Jets of water must not reach the pan bearings under a robot's turning camera head. This fixed collar stands on the plastic deck, 100 a year, and guards them; it carries no head load. From the pan axis and the deck's top (mm): a bearing barrel of 53.96 diameter rises to +33, with a 78 flange and screw heads up to +8.5; the shaft's 50 flange turns from +34 up to the head's underside at +45, and is sealed by a 50 × 62 × 7 lip seal. The deck's opening is 90 across, and M6 threads lie under the deck at (±58.5, ±38). Camera pods sweep round above +27, outside a radius of 67.

The seal must run true to the shaft, so the neck is centred by the barrel and not by its screws: its bore is 54.1 mm, 0.07 mm clear all round. At the foot it opens to 80 mm, 10 mm high, over the barrel's flange and screw heads. On top, a seat of 62 × 7 mm takes the lip seal.

I mill it from 6061-T6 and powder coat it, with the 54.1 mm bore and the lip seal's seat masked: a coat of 0.06 to 0.1 mm would use up the 0.07 mm round the barrel and make the seat too tight. A hundred a year don't justify a casting tool.

The base is 136 × 108 mm and 16 mm high, 11 mm below the pods. The upper part, 102 × 92 mm, ends at 42 mm, 3 mm under the head. Its 8 mm corners reach a radius of 65.4 mm, just inside the pods' sweep.

An O-ring groove, 3.2 × 2 mm, runs 2 mm inside the base's edge, outside opening and screws alike. The four M6 heads sink into 12 mm seats, 7.5 mm deep. Their holes come out inside the O-ring, so each head must sit on a bonded sealing washer, 11 mm across and 1 mm thick, or water runs down the screw to the bearings. Washer and 6 mm head take 7 mm of the depth.

The model, in CadQuery:

```python
"""Neck."""

import cadquery as cq


def corners_of(dx, dy, x=0, y=0):
    return [(x + i * dx / 2, y + j * dy / 2) for j in (-1, 1) for i in (-1, 1)]


CLEAR = {3: 3.4, 4: 4.5, 5: 5.5, 6: 6.6, 8: 9.0}
BARREL_D = 54
BASE, BASE_H, BASE_CHAMFER, NECK, NECK_H, NECK_R = (136, 108), 16, 3, (102, 92), 42, 8
NECK_SCREWS = corners_of(117, 76)
NECK_SEAT = (12, 7.5)
NECK_HOLE = 80
NECK_GROOVE = (3.175, 2)
NECK_LAND = 2


def oblong(length, width, r, height):
    return cq.Workplane("XY").rect(length, width).extrude(height).edges("|Z").fillet(r)


NECK_STEPS = [(NECK_HOLE, 10), (BARREL_D + 0.1, NECK_H)]  # bore, height from the foot; the barrel centres the seal
NECK_SEAL = (62, 7)


def neck_groove(inset=0):
    """The outer edge of the O-ring's groove, which runs round the screws too."""
    by = NECK_LAND + inset
    return oblong(BASE[0] - 2 * by, BASE[1] - 2 * by, NECK_R - by, NECK_GROOVE[1])


p = (
    oblong(*BASE, NECK_R, BASE_H)
    .faces(">Z")
    .edges()
    .chamfer(BASE_CHAMFER)
    .union(oblong(*NECK, NECK_R, NECK_H))
)
for d, height in NECK_STEPS:
    p = p.cut(cq.Workplane("XY").circle(d / 2).extrude(height))
p = p.copyWorkplane(cq.Workplane("XY", origin=(0, 0, NECK_H))).hole(*NECK_SEAL)
p = p.cut(neck_groove().cut(neck_groove(NECK_GROOVE[0])))
p = (
    p.copyWorkplane(cq.Workplane("XY", origin=(0, 0, BASE_H)))
    .pushPoints(NECK_SCREWS)
    .cboreHole(CLEAR[6], *NECK_SEAT, depth=BASE_H)
)

result = p
```
